A drawout circuit breaker rolls into its cell on four of these, 1,600 a year, each turning on a fixed stud in a steel side arm. Measured outward from the arm's face, the stud has a journal 15.95 in diameter and 7.2 long, then a head 22 in diameter and 2.2 thick; its axis runs 31 above the flat rail, and a levering fork sweeps past from 9.65 outward. The breaker weighs about 1,250 N and may stand on only two rollers, so one carries up to 625 N, at walking pace, indoors, with a little grease.

The width is the problem: tread, bearing and stud head all have to fit within 9.65 of the arm. I sink the head into the roller, in a recess 23 in diameter and 2.1 deep. That leaves a bore 6.9 long under a 7.2 journal, so the roller floats by 0.3.

The diameter is 62, twice the axis height. Pressure in the 16 bore is 625 / (16 × 6.9) = 5.7 MPa, low enough for greased steel on steel at this speed, so no bush is needed. On the arm's side a hub 26 in diameter stands 1 proud. Only the hub can rub, and the 8 wide rim stays clear of the arm.

All of it is round, so it is turned from C45 bar, with 0.5 chamfers at the rim, and zinc-plated.

CAD program (OpenSCAD, mm):

```openscad
// Roller.

$fn = 180;

ROLLER_D = 62;
ROLLER_W = 9;
ROLLER_BORE = 16;
ROLLER_HUB = [26, 1];
ROLLER_RECESS = [23, 2.1];
ROLLER_LEAD = 0.5;

eps = 0.01;

// A turned disc along z from start to end, with both ends chamfered.
module turned(d, start, end, lead = 0.4) {
    r = d / 2;
    rotate_extrude()
        polygon([
            [0, start],
            [r - lead, start],
            [r, start + lead],
            [r, end - lead],
            [r - lead, end],
            [0, end]
        ]);
}

module roller() {
    difference() {
        union() {
            turned(ROLLER_D, ROLLER_HUB[1], ROLLER_W, ROLLER_LEAD);
            cylinder(d = ROLLER_HUB[0], h = ROLLER_HUB[1] + eps);
        }
        translate([0, 0, ROLLER_W - ROLLER_RECESS[1]])
            cylinder(d = ROLLER_RECESS[0], h = ROLLER_RECESS[1] + eps);
        translate([0, 0, -eps])
            cylinder(d = ROLLER_BORE, h = ROLLER_W + 2 * eps);
    }
}

roller();
```
